A rotor motor sits on a two-part clamp at the end of a carbon arm. Your piece is the lower half.

Datum: the tube's axis, at the clamp's middle. The tube is 20 mm outside with a 1 mm wall, and ends 8 mm further out. It has a 2.6 mm hole in its underside at the datum, for a 2.5 x 4 mm dowel that your piece holds and that stops the clamp turning or sliding.

Two M3 x 30 button bolts come up from below, 13 mm each side of the axis. Above the axis they pass 15 mm of upper half, which is tapped M3, and motor plate, then a 4 mm nut. Heads must not stand out below.

The motor lifts 26 N, 23 mm outboard of the datum, and twists with 0.55 N m about the vertical. Outdoor use, dry; 1,200 a year.

Lift pulls the bolts up, so this half presses on the tube from below and carries the 26 N and, with the upper half, its 0.6 N m of tilt. I mill it from 6061 flat bar, 34 mm wide and 12 mm long, which stays 2 mm short of the tube's end.

The bore has 0.05 mm of play on diameter, and the parting face stops 0.4 mm short of the axis, so the bolts close on the tube and not on metal. Between the bore and each 3.2 mm bolt hole 1.4 mm remains.

The piece is 12.5 mm high, with 6 mm counterbores 2.5 mm deep. That hides the heads and leaves 10 mm of grip: 10 + 15 + 4 = 29 of the bolt's 30 mm.

Under the tube 2.5 mm of metal is left, and a 2.48 mm reamed hole there grips the dowel. Set flush outside, the dowel reaches 1.5 mm past the tube's surface, right through its wall. Anodising keeps bare aluminium off the carbon.

CAD program (CadQuery, mm):

```python
"""Tip cap, drawn upside down: the origin is the datum on the tube's axis, x runs along the tube and +z points down."""

import cadquery as cq

M3_CLOSE = 3.2
CLAMP_PLAY = 0.05
CLAMP_GAP = 0.8  # between the halves of a tube clamp
PIN_SEAT_D = 2.48
ARM_D = 20
TIP_CLAMP_L = 12
TIP_CLAMP_W = 34
TIP_CLAMP_H = 12.5
TIP_SCREW_Y = 13
TIP_HEAD_SEAT = (6, 2.5)  # counterbore
tube_d = ARM_D
length = TIP_CLAMP_L
width = TIP_CLAMP_W
height = TIP_CLAMP_H
screw_y = TIP_SCREW_Y
hole = M3_CLOSE
head_seat = TIP_HEAD_SEAT
pin = True

half = (
    cq.Workplane("XY", origin=(0, 0, CLAMP_GAP / 2))
    .box(length, width, height - CLAMP_GAP / 2, centered=(True, True, False))
    .edges("|X")
    .fillet(0.6)
    .cut(cq.Workplane("YZ").circle((tube_d + CLAMP_PLAY) / 2).extrude(length, both=True))
    .faces(">Z")
    .workplane(origin=(0, 0, 0))
    .pushPoints([(0, screw_y), (0, -screw_y)])
    .cboreHole(hole, head_seat[0], head_seat[1])
)
if pin:
    half = half.faces(">Z").workplane(origin=(0, 0, 0)).hole(PIN_SEAT_D)

result = half
```
